- Datum: head centre on the eye line; x left, y rearward, z up.
- Job: carry both eyes' common shaft, the upper lip's servo and the upper teeth in an android's head.
- Side plates at x = ±19.5, with 2.9 mm screws at y = -58 and -46, z = 48.
- Shaft: 3 mm, along x at y = -66, z = 0. Moving eye parts begin at x = ±4.3; next to the stem, ahead of y = -63.5, they stay above z = -7.1 at full tilt.
- Skull: two 2.9 mm screws from the front at x = ±5, y = -62, z = 48.
- Lip servo: shaft at y = -70, z = -41, pointing to +x. Its lugs bear at x = -3, with screws at z = -49 and -21. The case is 8 × 23.5 mm.
- Teeth: on a half-oval plate, 38 × 16 mm, bonded under a face at z = -56.5. Its straight back edge lies at y = -66, and it reaches forward to y = -82.
- Load: two lid rods push the shaft fore and aft with up to 37 N each at servo stall.
- 20 a year.

The fixings lie in several planes, with a gap of only 8.6 mm between the moving eye parts. Sintered PA12 makes that in one piece, where metal would need several joined parts.

A block 39 mm wide fills the space between the plates and takes their screws and the skull's. From it a stem 8 mm wide hangs down between the eyes, with 0.3 mm of play on each side. Its 3.1 mm hole takes the shaft, which is bonded in.

The stem is 10 mm deep fore and aft, the way the lid rods push. It stands in front of the block and joins it only through the gusset behind it, which is 10 mm deep too. There, at z = 43, 74 N × 43 mm over 133 mm³ gives 24 MPa, about half of this nylon's strength.

Lower down, a 3 mm wall offset to one side holds the lip servo in a window. Bosses behind it give the small screws 5.5 mm of depth. The wall ends in a 20 × 14 mm shelf for the teeth.

The model, in build123d:

```python
"""Eye frame."""

from functools import cache
from build123d import *

X, Y, Z = Vector(1, 0, 0), Vector(0, 1, 0), Vector(0, 0, 1)
SIDES = {"left": 1, "right": -1}
PILOT = {2.2: 1.7, 2.9: 2.3}  # for thread-forming screws in nylon
EYE_Y = -66


def block(x0, x1, y0, y1, z0, z1):
    return Solid.make_box(abs(x1 - x0), abs(y1 - y0), abs(z1 - z0), Plane((min(x0, x1), min(y0, y1), min(z0, z1))))


def rod(start, way, d, length):
    """A cylinder from start along way: added it is a boss, subtracted a hole."""
    return Solid.make_cylinder(d / 2, length, Plane(Vector(start), z_dir=way))


def rods(starts, way, d, length):
    return [rod(start, way, d, length) for start in starts]


def at(origin, z=Z, x=None):
    return Location(Plane(Vector(origin), x_dir=x, z_dir=z))


def cut(*tools):
    add(list(tools), mode=Mode.SUBTRACT, clean=False)


def join(*solids):
    add(list(solids), clean=False)


MICRO_W = 8
MICRO_L = 23.5
MICRO_NOSE = 5.75
MICRO_UNDER = 11
MICRO_LUGS = (-8, 20)


def both_sides(points):
    return [(Vector(side * p.X, p.Y, p.Z), side * X) for p in points for side in SIDES.values()]


def micro_lugs(z=0):
    return [Vector(0, y, z) for y in MICRO_LUGS]


def micro_window(depth):
    return block(-MICRO_W / 2 - 0.25, MICRO_W / 2 + 0.25, -MICRO_NOSE - 0.25, MICRO_L - MICRO_NOSE + 0.25, 0, -depth)


PLATE_X = 19.5
EYE_AXIS = Vector(0, EYE_Y, 0)
FRAME_SCREWS = [Vector(PLATE_X, y, 48) for y in (-58, -46)]
SKULL_SCREWS = [Vector(x, -62, 48) for x in (-5, 5)]
LIP_SERVOS = {"upper lip": at((-3, -70, -41), X, Y), "lower lip": at((-3, -62, -85), X, -Z)}


def servo_seat(frame):
    join(*(boss.moved(frame) for boss in rods(micro_lugs(), -Z, 4.8, 5.5)))
    cut(*(tool.moved(frame) for tool in [micro_window(MICRO_UNDER + 0.5), *rods(micro_lugs(), -Z, PILOT[2.2], 6)]))


@cache
def make_eye_frame():
    with BuildPart() as frame:
        add(block(-PLATE_X, PLATE_X, -62, -41, 43, 54))
        join(block(-4, 4, -70, -60, -16, 43), block(-4, 4, -62, -52, 30, 44), block(-6, -3, -76.5, -63.5, -56, -8), block(-10, 10, -76, -62, -56.5, -53.5))
        servo_seat(LIP_SERVOS["upper lip"])
        cut(rod(EYE_AXIS - 6 * X, X, 3.1, 12), *(rod(p, -way, PILOT[2.9], 8) for p, way in both_sides(FRAME_SCREWS)), *rods(SKULL_SCREWS, Y, PILOT[2.9], 10))
    return frame.part


result = make_eye_frame()
```
